An incubator's cooling circuit has two finned coils, one that cools the chamber's air and one that gives off heat in the machine bay. The same pack of fins should serve both.
- Four straight copper tube legs in one row, 44 mm apart. They are 9.52 mm outside when pushed in, already bent in pairs, and are then expanded to 9.87.
- Duty: 300 W taken up cold; about 460 W given off warm, with a fan blowing.
- Room: 195 mm high, 60 mm deep, 330 mm along the tubes.
- The cold coil frosts and thaws; the warm one draws in room dust.
- Must hold its spacing while the tubes are laced through.
- 800 packs a year.

Air carries heat poorly, so the pack needs area: 90 fins of 50 × 176 mm have about 1.5 m² on both faces. At an assumed 25 W/m²K, the warm coil gives off 460 W at about 12 °C over the air.

The fins are half-hard 1050 aluminium, 0.2 mm thick, stamped from strip. Each has four drawn collars that touch the next fin and set the pitch of 3.4 mm, so the stack spaces itself without a jig. The last fin has no neighbour, so its collars are trimmed off flush; left on, they would add 3.2 mm. That makes it 302.8 mm long. The clear gap of 3.2 mm gives frost and dust some room before the air is choked.

The collars' bore is 9.8. The bent tubes slide in with 0.28 to spare, and expanding them to 9.87 leaves 0.07 of interference. Without that grip, heat would have to cross an air gap at every fin.

CAD program (FreeCAD, mm):

```python
"""Fin pack."""

import FreeCAD as App
import Part
from FreeCAD import Vector

FIN, FIN_T, FIN_PITCH, FIN_COUNT = (50, 176), 0.2, 3.4, 90
TUBE_PITCH = 44
COLLAR = 9.8
COIL_L = (FIN_COUNT - 1) * FIN_PITCH + FIN_T
ROW = [(k - 1.5) * TUBE_PITCH for k in range(4)]

fins = [
    Part.makeBox(*FIN, FIN_T, Vector(-FIN[0] / 2, -FIN[1] / 2, k * FIN_PITCH))
    for k in range(FIN_COUNT)
]
collars = [Part.makeCylinder(COLLAR / 2 + FIN_T, COIL_L, Vector(0, y, 0)) for y in ROW]
bores = [Part.makeCylinder(COLLAR / 2, COIL_L, Vector(0, y, 0)) for y in ROW]

result = fins[0].multiFuse(fins[1:] + collars).removeSplitter().cut(bores)
Part.show(result)
```
